This rotor drives the first stage of a vane pump and passes torque to the second. Datum: shaft axis and the middle plate's face; distances run forward.
- Stage: 70 mm long between iron faces, 60 mm bore centred 5 mm below the shaft. Only an oil film may separate drum and bore at the top.
- Two vanes in one line across the shaft, each 7.92 mm thick, 27 mm high, with 10 mm stroke.
- Plain bearings, 24 mm: 14 mm of length behind the datum, and from 80.6 to 99 mm. Gas load 420 N over both.
- Lip seals: 24 mm at 73.6 to 80.6 mm, 20 mm at 99 to 106 mm.
- Coupling hub: 14 mm bore, 5 mm keyway, from 115.5 to 135.5 mm.
- Second rotor, 1 mm behind this one's end: two 4.2 mm sockets at 7 mm radius, square to this rotor's vanes.
- 2.5 N·m at 1,400 rpm, in oil.
- 3,000 a year.

Clearance governs this part. The drum is 49.94 mm across, which leaves 0.03 mm at the top of the bore, and 69.95 mm long, which leaves 0.05 mm between the end faces. Such sizes need grinding, and vanes and seals need a hard surface. I turn the rotor from 42CrMo4, broach the slot, nitride it and grind the outside. Nitriding is done at moderate heat and distorts little.

One 8 mm slot goes right through the drum, so springs can push both vanes apart. Even at full stroke 17 mm of each vane stays guided. The slot runs 1.5 mm past the drum into an undercut at each journal's root. The undercuts give the grinding wheel room and let oil escape past the vanes' ends.

The shaft steps down from 24 to 20 to 14 mm, so each seal slides on from the front and the hub stops at a shoulder. Counted as 11 mm thick beside its keyseat, the end sees about 10 MPa in shear. Two reamed holes in the rear face hold 4 mm drive pins.

The part in CadQuery (millimetres):

```python
"""First rotor."""

from math import radians, tan
import cadquery as cq

PAPER = 0.5
SHAFT_D = 14
KEY_W = 5
ROTOR_D = 50
JOURNAL_D = 24
END_PLAY = 0.05
PRESS = 0.01
TOP_GAP, JOURNAL_PLAY = 0.03, 0.03
UNDERCUT_D, UNDERCUT_W = 23.4, 1.5  # for the grinding wheel, at the root of each journal
FRONT_T = 18
FIRST_L = 70
MIDDLE_T = 28
FRONT_X = -PAPER - FRONT_T
FIRST_X = FRONT_X - FIRST_L
SEAL_BORE = 20
JOURNAL_L = MIDDLE_T / 2 - 0.5
DRIVE_PIN_R, DRIVE_PIN_D, DRIVE_PIN_L = 7, 4, 16  # lightly pressed, and shut in between the rotors
SHAFT_STEPS = [(JOURNAL_D - JOURNAL_PLAY, 9), (SEAL_BORE, 27), (SHAFT_D - 0.02, 46)]  # diameter, and where it ends, counted forward from a point 88.5 mm ahead of the middle plate's face
KEY_L, KEY_SINK = 14, 3  # DIN 6885
VANE_T = 8
SLOT_RUNOUT, SLOT_R = 1.5, 0.5  # the slot runs on into the undercuts, so that oil gets out past the ends of the vanes
HUB_L = 20
PUMP_HUB_X = SHAFT_STEPS[1][1]


def spin(points):
    return cq.Workplane("XZ").polyline(points).close().revolve(360, (0, 0, 0), (0, 1, 0))


def groove(root, z, width):
    return cq.Workplane("XY", origin=(0, 0, z)).circle(root / 2 + 2).circle(root / 2).extrude(width)


def rotor_outline():
    r = (JOURNAL_D - JOURNAL_PLAY) / 2
    drum_r = ROTOR_D / 2 - TOP_GAP
    z0, z1 = END_PLAY / 2, FIRST_L - END_PLAY / 2
    points = [(r - 0.5, -JOURNAL_L), (r, -JOURNAL_L + 1), (r, z0), (drum_r, z0), (drum_r, z1)]
    for d, x in SHAFT_STEPS:
        r, z = d / 2, x - FIRST_X
        points += [(r, points[-1][1]), (r, z - 1), (r - 0.5, z)]
    return points


def rotor():
    outline = rotor_outline()
    body = spin([(0, outline[0][1]), *outline, (0, outline[-1][1])])
    for z in (END_PLAY / 2 - UNDERCUT_W, FIRST_L - END_PLAY / 2):
        body = body.cut(groove(UNDERCUT_D, z, UNDERCUT_W))
    slot = (
        cq.Workplane("YZ")
        .center(0, FIRST_L / 2)
        .rect(VANE_T, FIRST_L + 2 * SLOT_RUNOUT)
        .extrude(ROTOR_D / 2, both=True)
        .edges("|X")
        .fillet(SLOT_R)
    )
    return body.cut(slot)


def keyseat(z):
    return (
        cq.Workplane("YZ")
        .workplane(offset=SHAFT_D / 2 - KEY_SINK)
        .center(0, z)
        .slot2D(KEY_L, KEY_W, 90)
        .extrude(KEY_W)
    )


def reamed_hole(d, depth):
    """The reamed seat with the drilled hole under it."""
    r = round(d - 0.2, 1) / 2
    end = depth + 1
    return spin([(0, 0), (d / 2, 0), (d / 2, depth), (r, depth), (r, end), (0, end + r * tan(radians(20)))])


result = rotor().cut(keyseat(PUMP_HUB_X + HUB_L / 2 - FIRST_X))

# drive pins
pin_hole = reamed_hole(DRIVE_PIN_D - PRESS, DRIVE_PIN_L / 2)
for v in (-DRIVE_PIN_R, DRIVE_PIN_R):
    result = result.cut(pin_hole.translate((0, v, -JOURNAL_L)))
```
